Four identical supports hold a deck above the floor of a cooling unit, with the compressor in between. We build 1,000 units, so 4,000 supports a year.

Take the floor's upper face as z = 0. The deck's underside is at z = 187. Both are 1.5 mm steel sheet with a 6 mm hole on each support's axis, and a tool reaches them from below the floor and from above the deck. The supports stand at the corners of a 140 × 250 mm rectangle.

The deck carries a filled tank and pump of at most 15 kg, so roughly 40 N a support, plus jolts when the unit is carried. One support has a lagged vessel close by, so stay within 20 mm diameter. The air is warm and sometimes damp.

Strength hardly matters: 40 N on a 12 mm bar is under 1 MPa even at the threaded ends. What matters is equal length, square ends and a sound thread, so the post is a plain turned bar of 6061-T6, 187 mm long, which also resists damp without a coating.

Each end has an M5 thread 11 mm deep in a 14 mm drilled hole. M5 suits the 6 mm holes in the sheets and leaves room to shift the deck when lining it up. A 12 mm diameter keeps 3.5 mm of metal around the thread, gives the sheet a flat shoulder to clamp on, and stays well inside the 20 mm allowed.

Both ends are alike, with 0.5 mm chamfers, so the post cannot be fitted upside down.

The part in build123d (millimetres):

```python
"""Deck post, standing on z = 0, the floor's upper face.

FLOOR, BASE_TOP and DECK_Z are heights above the bench; DECK_Z is the deck's upper face.
"""

from build123d import *

FLOOR = 20
SHEET = 1.5
BASE_TOP = FLOOR + SHEET
TAPPED = 11
TAP_DRILLED = 14
DECK_Z = 210
POST_D = 12
POST_CHAMFER = 0.5
POST_L = DECK_Z - SHEET - BASE_TOP
ON = (Align.CENTER, Align.CENTER, Align.MIN)
CUT = Mode.SUBTRACT


def pierce(places, d, reach=5):
    """Round holes that reach equally far to both sides of each place, so those in an end face are blind."""
    with Locations(*places):
        Cylinder(d / 2, 2 * reach, mode=CUT)


def blind_thread(places, d, core):
    pierce(places, core, TAP_DRILLED)
    pierce(places, d, TAPPED)


with BuildPart() as p:
    Cylinder(POST_D / 2, POST_L, align=ON)
    chamfer(p.edges().filter_by(GeomType.CIRCLE), POST_CHAMFER)
    blind_thread([(0, 0, 0), (0, 0, POST_L)], 5, 4.2)

result = p.part
```
